Join a motor's magnet ring to its shaft and to the propeller above. The ring's top face is z = 0; the ring measures 70 mm outside and 66 mm inside and will be bonded on.

The steel shaft is 10.04 mm h5 and must stay tight at 80 °C. Its 14 mm head rests on top of your part at z = 7. The propeller hub sits on the same face, with four M3 screws from above at x ±7.5, y ±6.5. Underneath, a spring round the shaft needs a flat stop at z = 1.5, and the still windings reach z = 0.3.

At full power the rotor turns at 6,200 rpm with 3.3 N m and lifts 120 N. The windings below need cooling air, and spray must be able to drain. Quantity: 120 a year.

Balance at 6,200 rpm asks for one axis through ring, bore and propeller seat, so this is turned from 6061. A 65.96 mm spigot, 1.5 mm deep, centres the magnet ring.

The bore is 10 H6, which makes the shaft 0.023 to 0.040 mm tight. Warming by 60 °C loosens aluminium on steel by about 0.008 mm, so it still grips. Thrust does not rely on that grip: the 28 mm boss bears up against the shaft's head.

The underside is recessed to z = 1.5, the spring's stop, and clears the windings by 1.2 mm. That leaves a web 2.5 mm thick. Six milled windows between 16 and 31 mm radius let air through and leave spokes 5 mm wide. At peak torque each carries 18 N at its outer end. Even as a plain cantilever that makes only 26 MPa. The four M3 threads pass through the boss, outside the shaft's head.

The model, in OpenSCAD:

```openscad
// Bell. z = 0 lies on the magnet ring.

$fn = 180;

MOTOR_D = 70;
BOND_GAP = 0.04;
SHAFT_D = 10;
RING_BORE = 66;
BELL_RIM = 4;
BELL_BOSS = 7;
BOSS_D = 28;
BELL_SPIGOT = 1.5;
BELL_RECESS = 1.5;
BELL_RECESS_D = 63;
SPOKES = 6;
SPOKE_WIDTH = 5;
WINDOW_RADII = [16, 31];
WINDOW_CORNER = 2.5;
LEAD_IN = 0.3;
HUB_SCREWS = [for (x = [-7.5, 7.5], y = [-6.5, 6.5]) [x, y]];
HUB_SCREW_D = 3;
eps = 0.01;

// The openings between the spokes.
module bell_windows() {
    offset(r = WINDOW_CORNER) offset(delta = -WINDOW_CORNER)
        difference() {
            circle(WINDOW_RADII[1]);
            circle(WINDOW_RADII[0]);
            for (k = [0 : SPOKES - 1])
                rotate(360 / SPOKES * k)
                    translate([0, -SPOKE_WIDTH / 2])
                        square([MOTOR_D / 2, SPOKE_WIDTH]);
        }
}

BELL_EDGE = 0.8;

rim = MOTOR_D / 2;
spigot = (RING_BORE - BOND_GAP) / 2;
bore = SHAFT_D / 2;

module bell() {
    difference() {
        // Half section of (radius, z)
        rotate_extrude()
            polygon([
                [bore, BELL_RECESS],
                [BELL_RECESS_D / 2, BELL_RECESS],
                [BELL_RECESS_D / 2, -BELL_SPIGOT],
                [spigot - LEAD_IN, -BELL_SPIGOT],
                [spigot, LEAD_IN - BELL_SPIGOT],
                [spigot, 0],
                [rim - LEAD_IN, 0],
                [rim, LEAD_IN],
                [rim, BELL_RIM - BELL_EDGE],
                [rim - BELL_EDGE, BELL_RIM],
                [BOSS_D / 2, BELL_RIM],
                [BOSS_D / 2, BELL_BOSS],
                [bore + LEAD_IN, BELL_BOSS],
                [bore, BELL_BOSS - LEAD_IN]
            ]);

        linear_extrude(BELL_BOSS)
            bell_windows();

        for (p = HUB_SCREWS)
            translate(p)
                cylinder(d = HUB_SCREW_D, h = BELL_BOSS + eps);
    }
}

bell();
```
